In the head of a desktop robot arm a plug-on LED controller and a gripper draw their power and data from one small circuit board. Datum: head axis, y toward the crown, controller below the board.

The controller has nine pin holes for 0.64 mm square pins, pitch 2.54 mm: five at x = −7.62, centred on y = 0, and four at x = 7.62, centred on y = −1.27. The gripper's angled socket stands on the upper side and opens toward the crown; its three pins, pitch 2.5 mm, are centred at (0, 9.3). A second three-pin socket, 10 × 5.4 × 6 mm, takes the arm's lead.

The head is 34.1 mm round inside. Two bosses with 1.7 mm holes carry the board at (±14.3, −1.5). Two ribs, at the board 1.7 mm thick, stand inward to radius 14.7, 28° either side of the crown. A servo ends 3.4 mm above the board: x ±6.5, y −16.8 to 6.2.

Supply 8.4 V, gripper 1 A through a resettable fuse. The controller takes 5 V, 0.5 A from a converter on the board; a diode before the converter keeps a supply on the controller's USB-C port from feeding the arm's drives. 4,000 a year.

With the converter on it the board needs all the area the head has, so it is a disc of 33.6 mm, 0.25 mm clear of the wall. Two round notches, 5 mm wide, pass the ribs with 0.4 mm to spare at the middle of their inner edge and 0.2 mm at its corners.

It is ordinary 1.6 mm FR4, etched and routed. Screw holes of 2.2 mm fit over the bosses.

The controller fixes its nine pins, and the crown fixes the gripper's socket. Only the lead's socket is free. At 6 mm it is taller than the gap under the servo, so it has to stand beside it. It goes to (−11.2, 7), turned to follow the edge, between the row of five pins and the wall.

The square pins measure 0.9 mm across their corners and get 1 mm holes; the sockets' thinner pins get 0.95 mm.

The part in CadQuery (millimetres):

```python
"""Contact board."""

import math
import cadquery as cq

CLEAR = 2.3
CROWN_TURNS = (62, 118)
PITCH = 2.54
PIN_HOLE = 1
BOARD_T = 1.6
BUS_PINS, BUS_PITCH, BUS_HOLE = 3, 2.5, 0.95
CONTACT_D, CONTACT_SCREWS, CONTACT_SOCKET_AT, CONTACT_SOCKET_TURN = 33.6, [(-14.3, -1.5), (14.3, -1.5)], (-11.2, 7), 238
CONTACT_ROWS = {5: (-7.62, 0), 4: (7.62, -1.27)}  # pins in a row: its middle
CONTACT_NOTCH = 5
CONTACT_NOTCHES = [(CONTACT_D / 2 * math.cos(math.radians(turn)), CONTACT_D / 2 * math.sin(math.radians(turn))) for turn in CROWN_TURNS]
TOOL_SOCKET_AT = (0, 9.3)


def grid(at, columns, rows):
    return [(at[0] + (i - (columns - 1) / 2) * PITCH, at[1] + (j - (rows - 1) / 2) * PITCH) for i in range(columns) for j in range(rows)]


def socket_pins(at, turn):
    angle = math.radians(turn)
    along = [(k - (BUS_PINS - 1) / 2) * BUS_PITCH for k in range(BUS_PINS)]
    return [(at[0] + x * math.cos(angle), at[1] + x * math.sin(angle)) for x in along]


CONTACT_PINS = [pin for pins, at in CONTACT_ROWS.items() for pin in grid(at, 1, pins)]

board = (
    cq.Workplane("XY")
    .circle(CONTACT_D / 2)
    .extrude(BOARD_T)
    .pushPoints(CONTACT_NOTCHES)
    .circle(CONTACT_NOTCH / 2)
    .cutThruAll()
    .pushPoints(CONTACT_SCREWS)
    .circle((CLEAR - 0.1) / 2)
    .cutThruAll()
    .pushPoints(CONTACT_PINS)
    .circle(PIN_HOLE / 2)
    .cutThruAll()
    .pushPoints(socket_pins(CONTACT_SOCKET_AT, CONTACT_SOCKET_TURN) + socket_pins(TOOL_SOCKET_AT, 0))
    .circle(BUS_HOLE / 2)
    .cutThruAll()
)

result = board
```
